Upright frame in a ball launcher's base; it carries feed track, gearmotor, electronics and covers. Datum: column axis at floor level. Positions are rearward/up, in mm.

- Track and case seat on its inner face, 24.5 right of the axis.
- Base at height 88: M5 threads at right/rearward 0/-225, 0/-151, 0/-95, 12/110.
- Deck: M4 from above at 0/-65 and 0/50, seat at height 312.
- M4 threads: -221/290, -152/295, -34/288, 34/288, -205/149, -84/119, 24/222, -256/135, -256/245, 115/210, 115/272, -46/224, 0/211, -183.4/163.9, -80.1/145.7, -242/193, 108/132, 88/144.
- Board standoffs: 66±41/195±50, 4.2 holes.
- Gearmotor: -122/210, pilot 12, M3 on 31 circle at 0, 120, 180, 300°.
- Clear: power supply, -69 to 91, height 124, rear terminals (top 110) screened; tube sockets at -186 and 0 above 270; hatch round gearmotor axis, radii 38-90, 225-295°.
- Grommets 22: 70/283, -9/149. Tool access: 113/105, -122/232, -256/104, -250/276, 115/296.
- Load: 245 N down the column.
- 2,000 yearly.

Everything hangs on one plane, so a flat sheet with folded ends suits. It is 3 mm DC01, cut by laser because 2,000 a year with this many holes doesn't earn a press tool, then folded, drilled and tapped.

Two feet fold under the column side at height 88, and two 44 mm tabs fold the same way at 312 to take the deck. All bends have a 3 mm inside radius.

The column stands 26 mm from the sheet's middle, so 245 N bends it with 6.4 N m. Even if the rear foot took half, the leg above it, which the 9 mm tool hole at 113/105 narrows from 26 to 17 mm, would see 3,200 / (17 x 3² / 6) = 125 MPa. DC01 bears that, as it yields at 140 MPa or more, but the hole must not grow.

An arch up to height 128 clears the power supply. At its rear a tongue hangs down to 112, just over the terminals, and screens them. Notches 36 mm wide let the tube sockets through, and the hatch opening has 0.5 mm more at each radius.

The model, in build123d:

```python
"""Chassis, drawn on its side: from the column's axis at floor level, X runs rearward, Y up and Z to the right as seen from the front."""

import math
from build123d import *

SIDE = Location(Plane.YZ)
STOUT_WALL = 3
DEEP_DRAFT = 0.6
CLEAR = {2.9: 3.2, 3: 3.4, 3.5: 3.8, 4: 4.5, 5: 5.5, 6: 6.4}
PLATE_UNDER = 71
PLATE_TOP = 88
FOOT_SCREWS = [(0, -225), (0, -151), (0, -95), (12, 110)]
CASE_TOP = 315
COVER_SCREWS = [(-256, 104), (-250, 276), (113, 105), (115, 296)]
CASE_SCREWS = [(-256, 135), (-256, 245), (115, 210), (115, 272)]
COVER_PEGS = [(-46, 224), (0, 211)]
THUMB_SCREW_AT = (-242, 193)
BARRIER_SCREW_AT = (88, 144)
DECK_SCREWS = [-65, 50]
CHASSIS_X, CHASSIS_T, CHASSIS_BEND_R = 24.5, 3, 3
CHASSIS_BACK = CHASSIS_X + CHASSIS_T
CHASSIS_FRONT, CHASSIS_REAR, CHASSIS_TOP, CHASSIS_CHAMFER = -265, 124, 302, 42
FOOT_SPANS, FOOT_END, TAB_W, TAB_END = [(-242, -74), (98, 124)], -14, 44, -10
SUPPLY_ARCH = 128
TONGUE_FRONT, TONGUE_FOOT = 78.5, 112  # parts the supply's mains terminals from the side that the user opens
SOCKET_NOTCH_W, SOCKET_NOTCH_Z = 36, 270
GROMMETS = [(70, 283), (-9, 149)]
GROMMET_D = 22
EARTH_AT = (108, 132)
DRIVE_BOARD_AT = (66, 195)
STANDOFF_HOLE = 4.2
DRIVE_BOARD_HOLES = [(x, y) for x in (-41, 41) for y in (-50, 50)]
FEEDER_AT, NECK_Y = (-122, 210), -186
CHANNEL_SCREWS = [(-221, 290), (-152, 295), (-34, 288), (34, 288), (-205, 149), (-84, 119), (24, 222)]
JAM_SPAN = (38, 90, 225, 295)
JAM_EAR_R = 76
JAM_EAR = (20, 18)
FEEDER_MOTOR_PCD = 31
STIR_SCREW_UP = 22
STIR_KEY_HOLE = 6


def polar(r, angle, centre=(0, 0)):
    return centre[0] + r * math.cos(math.radians(angle)), centre[1] + r * math.sin(math.radians(angle))


def upward(face):
    return face if face.normal_at().Z > 0 else -face


def outline(corners):
    """A closed sketch through corners (x, y) or (x, y, radius)."""
    turns = []
    for before, here, after in zip(corners[-1:] + corners[:-1], corners, corners[1:] + corners[:1]):
        p, r = Vector(here[:2]), here[2] if len(here) > 2 else 0
        a, b = (Vector(before[:2]) - p).normalized(), (Vector(after[:2]) - p).normalized()
        half = math.radians(a.get_angle(b)) / 2
        turns.append((p + a * (r / math.tan(half)), p + (a + b).normalized() * (r / math.sin(half) - r), p + b * (r / math.tan(half))) if r else (p,))
    edges = []
    for turn, following in zip(turns, turns[1:] + turns[:1]):
        if len(turn) == 3:
            edges.append(Edge.make_three_point_arc(*turn))
        if (following[0] - turn[-1]).length > 1e-6:
            edges.append(Edge.make_line(turn[-1], following[0]))
    return upward(Face(Wire(edges)))


def oblong(x0, x1, y0, y1, r=0):
    return outline([(x0, y0, r), (x1, y0, r), (x1, y1, r), (x0, y1, r)])


def centred(size, at=(0, 0), r=0):
    return oblong(at[0] - size[0] / 2, at[0] + size[0] / 2, at[1] - size[1] / 2, at[1] + size[1] / 2, r)


def wedge(r0, r1, a0, a1, at=(0, 0)):
    """Part of a ring, from angle a0 to a1."""
    outer, inner = ([polar(r, a, at) for a in (a0, (a0 + a1) / 2, a1)] for r in (r1, r0))
    return upward(Face(Wire([Edge.make_three_point_arc(*outer), Edge.make_line(outer[2], inner[2]), Edge.make_three_point_arc(*inner[::-1]), Edge.make_line(inner[0], outer[0])])))


def pad(sketch, z0, z1, draft=0, edge=0, mode=Mode.ADD, on=Location()):
    """Extrudes sketches from level z0 to z1. They narrow by draft, and the far edge is rounded."""
    way, solids = math.copysign(1, z1 - z0), []
    for face in sketch if isinstance(sketch, list) else sketch.faces():
        solid = extrude(face.moved(Pos(Z=z0)), abs(z1 - z0), dir=(0, 0, way), mode=Mode.PRIVATE).solid()
        if draft:
            solid = solid.draft([f for f in solid.faces() if abs(f.normal_at().Z) < 0.5], Plane((0, 0, z0), z_dir=(0, 0, way)), draft)
        if edge:
            solid = solid.fillet(edge, [e for e in solid.edges() if abs((e @ 0).Z - z1) + abs((e @ 0.5).Z - z1) < 1e-4])
        solids.append(solid.moved(on))
    return add(solids, mode=mode)


def bosses(places, d, z0, z1, draft=DEEP_DRAFT, mode=Mode.ADD, on=Location()):
    """Round bosses, d across at z0, that narrow toward z1."""
    tip, way = d / 2 - abs(z1 - z0) * math.tan(math.radians(draft)), (0, 0, math.copysign(1, z1 - z0))
    planes = [Plane((*at, z0), z_dir=way) for at in places]
    add([(Solid.make_cone(d / 2, tip, abs(z1 - z0), p) if draft else Solid.make_cylinder(d / 2, abs(z1 - z0), p)).moved(on) for p in planes], mode=mode)


def holes(places, d, z0, z1, draft=0, on=Location()):
    bosses(places, d, z0, z1, draft, Mode.SUBTRACT, on)


STANDOFFS = [(DRIVE_BOARD_AT[0] + x, DRIVE_BOARD_AT[1] + y) for x, y in DRIVE_BOARD_HOLES]
FEEDER_MOTOR_SCREWS = [polar(FEEDER_MOTOR_PCD / 2, a, FEEDER_AT) for a in (0, 120, 180, 300)]
JAM_ENDS = [(Pos(*FEEDER_AT) * Rot(Z=angle), side) for angle, side in zip(JAM_SPAN[2:], (-1, 1))]
JAM_SCREWS = [tuple((end * Pos(JAM_EAR_R, side * JAM_EAR[1] * 0.6)).position)[:2] for end, side in JAM_ENDS]
STIR_KEY_AT = (FEEDER_AT[0], FEEDER_AT[1] + STIR_SCREW_UP)
CHASSIS_THREADS = CHANNEL_SCREWS + CASE_SCREWS + COVER_PEGS + JAM_SCREWS + [THUMB_SCREW_AT, EARTH_AT, BARRIER_SCREW_AT]
CHASSIS_TABS = [(y - TAB_W / 2, y + TAB_W / 2) for y in DECK_SCREWS]
CHASSIS_LOW, CHASSIS_HIGH = PLATE_TOP + CHASSIS_T + CHASSIS_BEND_R, CASE_TOP - STOUT_WALL - CHASSIS_T - CHASSIS_BEND_R


def chassis_web():
    """The upright of the chassis between its bends, with the holes that the laser cuts."""
    with BuildSketch() as web:
        Polygon((CHASSIS_FRONT, CHASSIS_LOW + 20), (CHASSIS_FRONT + 20, CHASSIS_LOW + 20), (CHASSIS_FRONT + 20, CHASSIS_LOW + 4), (CHASSIS_REAR, CHASSIS_LOW + 4), (CHASSIS_REAR, CHASSIS_TOP - 18),
                (CHASSIS_REAR - 18, CHASSIS_TOP - 18), (CHASSIS_REAR - 18, CHASSIS_TOP), (CHASSIS_FRONT + CHASSIS_CHAMFER - 6, CHASSIS_TOP), (CHASSIS_FRONT + CHASSIS_CHAMFER - 6, CHASSIS_TOP - CHASSIS_CHAMFER),
                (CHASSIS_FRONT, CHASSIS_TOP - CHASSIS_CHAMFER), align=None)
        add([oblong(a, b, CHASSIS_LOW, CHASSIS_LOW + 5) for a, b in FOOT_SPANS] + [oblong(a, b, CHASSIS_TOP - 1, CHASSIS_HIGH) for a, b in CHASSIS_TABS])
        (_, front), (rear, _) = FOOT_SPANS
        add(outline([(front, PLATE_UNDER), (rear, PLATE_UNDER), (rear, TONGUE_FOOT, 4), (TONGUE_FRONT, TONGUE_FOOT, 2), (TONGUE_FRONT, SUPPLY_ARCH, 2), (front, SUPPLY_ARCH, 4)]), mode=Mode.SUBTRACT)
        add(wedge(*(size + side * 0.5 for size, side in zip(JAM_SPAN, (-1, 1, -1, 1))), FEEDER_AT), mode=Mode.SUBTRACT)
        add([centred((SOCKET_NOTCH_W, 100), (y, SOCKET_NOTCH_Z + 50), 4) for y in (NECK_Y, 0)], mode=Mode.SUBTRACT)
        for places, d in (([FEEDER_AT], 12.3), (FEEDER_MOTOR_SCREWS, CLEAR[3]), (GROMMETS, GROMMET_D), ([COVER_SCREWS[2]], 9), ([STIR_KEY_AT], STIR_KEY_HOLE)):
            with Locations(*places):
                Circle(d / 2, mode=Mode.SUBTRACT)
    return web.sketch


across = Location(Plane((0, 0, 0), x_dir=(0, 0, 1), z_dir=(-1, 0, 0)))
inner, outer, centre = CHASSIS_BEND_R, CHASSIS_BEND_R + CHASSIS_T, CHASSIS_X - CHASSIS_BEND_R
with BuildPart() as chassis:
    pad(chassis_web(), CHASSIS_X, CHASSIS_BACK)
    for a, b in FOOT_SPANS:
        pad([wedge(inner, outer, -90, 0, (centre, CHASSIS_LOW)), oblong(FOOT_END, centre, PLATE_TOP, PLATE_TOP + CHASSIS_T)], -a, -b, on=across)
    for a, b in CHASSIS_TABS:
        pad([wedge(inner, outer, 0, 90, (centre, CHASSIS_HIGH)), oblong(TAB_END, centre, CHASSIS_HIGH + inner, CHASSIS_HIGH + outer)], -a, -b, on=across)
    holes(CHASSIS_THREADS, 4, CHASSIS_X - 1, CHASSIS_BACK + 1)
    holes(STANDOFFS, STANDOFF_HOLE, CHASSIS_X - 1, CHASSIS_BACK + 1)
    holes(FOOT_SCREWS, CLEAR[5], PLATE_TOP - 1, PLATE_TOP + CHASSIS_T + 1, on=SIDE.inverse())
    holes([(0, y) for y in DECK_SCREWS], 4, CHASSIS_HIGH, CASE_TOP, on=SIDE.inverse())

result = chassis.part
```
